The sheet-steel housing of a robot's drives has a ventilation opening in each side wall. Cover it from inside so that air gets through and fingers don't.

The opening is 238 mm wide and 220 high, in a painted steel wall 2 mm thick; two opposite corners are rounded to 45 mm, the other two are square. Keep within 10 mm behind the wall, as a motor stands close there. No moving part comes nearer than 50 mm. The cover carries no load beyond a hand leaning on it. The hall is dusty, and the cover will be cleaned with a brush. It is never removed. Quantity: 400 a year.

A flat perforated sheet is enough. Laser cutting makes outline and holes in one run without a punch, which suits 400 a year. I take DC01, 1.5 mm thick, which welds readily to the steel wall.

The sheet is 266 x 248 mm, so it laps the opening by 14 mm all round. That hides its edge and gives room for the weld behind the wall.

The holes are 8.5 mm in diameter at a pitch of 12, in staggered rows. That stops a finger far short of anything that moves and still leaves 3.5 mm of steel between holes. The pattern is about 45% open: 409 holes give some 230 cm², less the few that the wall's rounded corners cover. Holes are kept within the opening's width and height, so the lap stays solid. Round holes also brush clean more easily than mesh.

CAD program (build123d, mm):

```python
"""Grille."""

import functools
import math
from build123d import *

VENT = (6, 1207, 238, 220)
GRILLE_T = 1.5
GRILLE_LAP = 14
GRILLE_HOLE = (8.5, 12)


@functools.cache
def make_grille():
    (wide, high), (d, pitch) = VENT[2:], GRILLE_HOLE
    rise = pitch * math.sqrt(3) / 2
    spots = [(pitch * (i + j % 2 / 2), rise * j) for j in range(-12, 13) for i in range(-12, 13)]
    holes = [Pos(x, y) * Wire.make_circle(d / 2) for x, y in spots if abs(x) < wide / 2 - d / 2 and abs(y) < high / 2 - d / 2]
    with BuildPart() as grille:
        with BuildSketch(mode=Mode.PRIVATE) as blank:
            RectangleRounded(wide + 2 * GRILLE_LAP, high + 2 * GRILLE_LAP, 10)
        extrude(Face(blank.wire(), holes), GRILLE_T, clean=False)
    return grille.part


result = make_grille()
```
